The pilot of our spraying drone sees forward through a small camera under the nose. Please design what holds it.

The datum is the underside of the hub's lower plate, midway between two 3.4 mm holes that lie 18 mm apart across the aircraft. The camera is 36 mm wide, 36 mm high and 20 mm deep, and weighs 35 g. It has an M3 thread, 8 mm deep, in the middle of each side. Its lens looks forward from the middle of the front; it is 15 mm across and stands out 15 mm. The depot sets the tilt once, so the body must be able to turn about those side threads without touching anything above it. A 10 mm aerial hangs 50 mm to one side of the datum.

Expect rotor vibration, spray, landings of 3 g and a hand's knock of 30 N. We build 300 a year.

A U-shaped strap holds the camera by both side threads, so those two screws are also the tilt axis. At 300 a year a laser-cut blank with two bends needs no special tool. 5052-H32 bends without cracking and resists spray.

The inside width is 36 mm, to match the camera. The strip is 1.5 mm thick and 16 mm wide. 30 N from the side puts 15 N x 27.5 mm = 0.41 N m into each bend: 69 MPa, about a third of yield. The bends have a 1.5 mm inside radius.

The tilt sets the depth. A body 36 mm high and 20 mm deep sweeps a radius of √(18² + 10²) = 20.6 mm, and the rim of its lens √(25² + 7.5²) = 26.1 mm. The side holes are 29 mm below the plate. After the strap's 1.5 mm and a low screw head, about 5 mm stays free over the body. The lens is the tighter one: turned up, it passes 29 - 26.1 - 1.5 = 1.4 mm under the strap. The screw heads reach 3.15 mm below the plate, but their middles lie 9 mm to each side, where the lens's rim comes up only 25 mm: about 0.8 mm stays free there. So the camera can turn right round. The arms end 7 mm below the hole centres. All four holes are 3.4 mm, for M3 screws.

The model, in build123d:

```python
"""Camera bracket."""

from build123d import *

CLEAR = {2.5: 2.9, 3: 3.4, 4: 4.5, 5: 5.5}  # ISO 273 medium
CAMERA = (36, 20, 36)
CAMERA_DROP = 29
BRACKET_T = 1.5
BRACKET_W = 16
BRACKET_HOLES = 18

inside, depth = CAMERA[0], CAMERA_DROP + 7
with BuildPart() as part:
    with BuildSketch(Plane.XZ) as section:
        Rectangle(inside + 2 * BRACKET_T, depth, align=(Align.CENTER, Align.MAX))
        fillet(section.vertices().group_by(Axis.Y)[-1], 2 * BRACKET_T)
        with Locations((0, -BRACKET_T)):
            RectangleRounded(inside, 2 * depth, BRACKET_T, align=(Align.CENTER, Align.MAX), mode=Mode.SUBTRACT)
    extrude(amount=BRACKET_W / 2, both=True)
    with GridLocations(BRACKET_HOLES, 0, 2, 1):
        Hole(CLEAR[3] / 2)
    with Locations(Pos(0, 0, -CAMERA_DROP) * Rot(0, 90, 0)):
        Hole(CLEAR[3] / 2)

result = part.part
```
